- Job: the inboard end of a wheel shaft in a small gearbox. It carries one end of the shaft and keeps a loose gear from sliding along it.
- All distances run inboard from the gearbox's middle plane, on the shaft axis.
- A 2 mm hardened steel core joins it to the driven half of the shaft; the core ends at 11.9 mm.
- The loose gear spins on that core, with its near face at 0.8 mm. Its far face is 0.4 mm from the driven half of the shaft.
- Another gear's rim passes 2.9 mm from the axis, between 1.6 and 4.8 mm.
- The housing wall, with a 5.6 mm bore, runs from 8.0 to 9.2 mm.
- Outside the wall the end must take encoder discs with the usual hobby bore, 5.4 mm round with flats 3.7 mm apart. Its tip is at 18.5 mm.
- 200 rpm, up to 8 N radial and 1.4 N axial; it transmits no drive torque. Make 12,000 a year.

With no drive torque to pass on, a press fit on the core is enough, and the piece can be moulded acetal running straight in the housing bore.

A 4.4 mm hub reaches in to 1.0 mm and stops the loose gear, 0.2 mm from its near face. With the 0.4 mm at the far face, the gear has 0.6 mm of end play; a core 0.33 mm short, pressed home at both ends, leaves 0.27 mm. At a 2.2 mm radius it passes the other gear's rim by 0.7 mm. A 7.5 mm flange, 1.2 mm thick, ends at 7.8 mm and takes the axial load on the wall.

The journal is 5.4 mm, 0.2 mm under the bore. From 10.2 mm outward it has the two flats, slightly drafted, with a chamfer at the tip for discs.

The core's hole is 1.97 mm where it grips, over the last 5.3 mm. Below that it opens by the draft, so the core starts easily and the thin hub is not stretched.

CAD program (CadQuery, mm):

```python
"""Inner stub. The bare inboard end of the output shaft; its hub keeps the first gear, the loose one, in place.

z runs inboard, and z = 0 lies 5.4 mm (OUTPUT_Z) from the gearbox's middle plane.
"""

import math

import cadquery as cq

DRAFT = 0.6
BOX_HALF = 9.2
BOX_WALL = 1.2
FLOOR = BOX_HALF - BOX_WALL
PIN_D = 2
CORE_L = 23.8  # a DIN 5402-3 needle roller, h13 in length: the shortest, 23.47, leaves the first gear 0.27 of end play
PRESS = 0.03
END_PLAY = 0.2
LEAD_IN = 0.3
SHAFT_D, SHAFT_AF, SHAFT_TIP, SHAFT_FLAT_L = 5.4, 3.7, 18.5, 8.3  # TT output shaft
TIP_HOLE, TIP_HOLE_H = 1.5, 3
FIRST_Z = -0.8
OUTPUT_Z = 5.4
GEAR_TOP = FLOOR - END_PLAY
HUB_D, FLANGE_D, FLANGE_T = 4.4, 7.5, 1.2


def cored_hole(d, depth, z):
    """A moulded hole that is d across at its far end and opens downward by the draft."""
    mouth = d / 2 + depth * math.tan(math.radians(DRAFT))
    return cq.Workplane(obj=cq.Solid.makeCone(mouth, d / 2, depth, pnt=cq.Vector(0, 0, z)))


def shaft_end():
    """The flatted end, with z = 0 at OUTPUT_Z from the gearbox's middle plane."""
    length = SHAFT_TIP - OUTPUT_Z
    r, y = SHAFT_D / 2, SHAFT_AF / 2
    x = math.sqrt(r**2 - y**2)
    return (
        cq.Workplane("XY", origin=(0, 0, length - SHAFT_FLAT_L))
        .moveTo(-x, -y)
        .lineTo(x, -y)
        .threePointArc((r, 0), (x, y))
        .lineTo(-x, y)
        .threePointArc((-r, 0), (-x, -y))
        .close()
        .extrude(SHAFT_FLAT_L, taper=DRAFT)
        .faces(">Z")
        .edges()
        .chamfer(LEAD_IN)
        .faces(">Z")
        .workplane(origin=(0, 0, length))
        .hole(TIP_HOLE, TIP_HOLE_H)
    )


top, bottom = GEAR_TOP - OUTPUT_Z, END_PLAY - FIRST_Z - OUTPUT_Z
hub_l = top - FLANGE_T - bottom
journal_top = SHAFT_TIP - SHAFT_FLAT_L - OUTPUT_Z

# drafted hub, flange and journal
stub = (
    cq.Workplane("XZ")
    .polyline(
        [
            (0, bottom),
            (HUB_D / 2, bottom),
            (HUB_D / 2 + hub_l * math.tan(math.radians(DRAFT)), top - FLANGE_T),
            (FLANGE_D / 2, top - FLANGE_T),
            (FLANGE_D / 2, top),
            (SHAFT_D / 2, top),
            (SHAFT_D / 2, journal_top),
            (0, journal_top),
        ]
    )
    .close()
    .revolve(360, (0, 0, 0), (0, 1, 0))
    .union(shaft_end())
)

# pin bore with its lead-in
pin_bore = (
    cq.Workplane("XY", origin=(0, 0, bottom))
    .circle((PIN_D - PRESS) / 2)
    .extrude(CORE_L / 2 - OUTPUT_Z - bottom)
)
lead_in = cq.Workplane(
    obj=cq.Solid.makeCone(PIN_D / 2 + LEAD_IN, PIN_D / 2 - LEAD_IN, 2 * LEAD_IN, pnt=cq.Vector(0, 0, bottom))
)
stub = stub.cut(pin_bore).cut(cored_hole(PIN_D - PRESS, hub_l, bottom)).cut(lead_in)

result = stub
```
